- Socket on a motion frame, in which one foot of a simulator cockpit stands. Weight alone holds the foot down.
- Datum: the frame's flat top. The foot's acetal sole runs 17 mm above it.
- The same part serves two kinds of foot. One has a 69.6 mm ring that the cup must centre. The other has a 36 mm boss that slides up to 17 mm from the middle.
- Each foot has a 66 mm head whose underside is 18.5 mm above the running face; it must pass over the cup.
- The frame has four 6.6 mm holes at ±15 × ±15 mm, with M6 screws from below that reach 8 mm above its top.
- Load: 2,940 N down, 3,050 N sideways when surge and sway peak together.
- 450 a year.

Both feet lead to the same bore. The sliding boss needs 18 + 17 = 35 mm of radius, and a 70 mm bore also centres the 69.6 mm ring with 0.4 mm of play.

The wall should be as high as possible, since only weight keeps the foot inside. I make it 18 mm, so the head passes 0.5 mm above the rim. The 78 mm outside leaves a 4 mm wall, and a chamfer at the mouth leads the foot in.

The 17 mm floor takes blind M6 threads, drilled 13 mm deep, so the running face stays unbroken. Side force at mid-ring tips the cup with about 3,050 × 27 mm = 82 N m, or some 700 N on the worst screw.

It is turned from 6061 bar and anodised, which gives the acetal a hard face to slide on.

CAD program (build123d, mm):

```python
"""Cup."""

import math
from collections import namedtuple
from itertools import groupby
from build123d import *

Z = Vector(0, 0, 1)
SIDES = (1, -1)
TO_ZERO = (Align.CENTER, Align.CENTER, Align.MAX)


def corners(a, b):
    return [(s * a, t * b) for s in SIDES for t in SIDES]


PITCH = {3: 0.5, 4: 0.7, 5: 0.8, 6: 1, 8: 1.25, 10: 1.5, 16: 2}
TAP_DRILL = {3: 2.5, 4: 3.3, 5: 4.2, 6: 5, 8: 6.8, 10: 8.5, 16: 14}
RELIEF = 3
CUP_D, CUP_H, CUP_BORE, CUP_DEPTH, CUP_SCREWS = 78, 35, 70, 18, corners(15, 15)
Bore = namedtuple("Bore", "at out d depth through tap thread sink flat", defaults=(False, 0, 0, 0, False))


def tapped(at, out, size, thread, through=False):
    depth = thread if through else thread + math.ceil(2 * PITCH[size])
    return Bore(Vector(at), out, TAP_DRILL[size], depth, through, size, thread)


def spot(at, z=Z, x=None):
    return Plane(origin=at, z_dir=z, x_dir=x).location


def drill(bores):
    """Cuts the holes into the part that is being built."""
    for (d, depth, _, tap, thread, sink, _), same in groupby(bores, key=lambda b: b[2:]):
        same = list(same)
        for across, deep in [(d, depth)] + [(tap, thread)] * bool(tap):
            with Locations(*[spot(b.at - b.out * deep / 2, b.out) for b in same]):
                Hole(across / 2, deep / 2)
        if sink:
            with Locations(*[spot(b.at, b.out) for b in same]):
                Cone(d / 2, sink / 2, (sink - d) / 2, align=TO_ZERO, mode=Mode.SUBTRACT)


def outline(points, plane=Plane.XY):
    """A polygon; a third number rounds that corner."""
    area = sum(p[0] * q[1] - q[0] * p[1] for p, q in zip(points, [*points[1:], points[0]]))
    with BuildSketch(plane) as sketch:
        Polygon(*[p[:2] for p in points[::1 if area > 0 else -1]], align=None)
        for x, y, *radius in points:
            if any(radius):
                fillet(sketch.vertices().sort_by_distance((x, y, 0))[0], radius[0])
    return sketch.sketch


Round = namedtuple("Round", "outside inside reliefs male female", defaults=((), (), (), ()))


def half_section(piece):
    inside = piece.inside or [(0, piece.outside[0][1]), (0, piece.outside[-1][1])]
    with BuildSketch(Plane.XZ) as sketch:
        add(outline([(d / 2, z) for d, z in [*piece.outside, *inside[::-1]]]))
        for d, z0, z1 in piece.reliefs:
            with Locations((d / 2, z0)):
                Rectangle(RELIEF, z1 - z0, align=Align.MIN, mode=Mode.SUBTRACT)
    return sketch.sketch


def cup_round(depth):
    return Round(
        [(CUP_D - 1, 0), (CUP_D, 0.5), (CUP_D, CUP_H - 1), (CUP_D - 2, CUP_H)],
        [(0, 0), (0, CUP_H - depth), (CUP_BORE, CUP_H - depth), (CUP_BORE, CUP_H - 1), (CUP_BORE + 2, CUP_H)])


CUP_BORES = [tapped((x, y, 0), -Z, 6, 11) for x, y in CUP_SCREWS]
piece = cup_round(CUP_DEPTH)
bores = CUP_BORES

with BuildPart() as part:
    revolve(half_section(piece), Axis.Z)
    drill(bores)

result = part.part
```
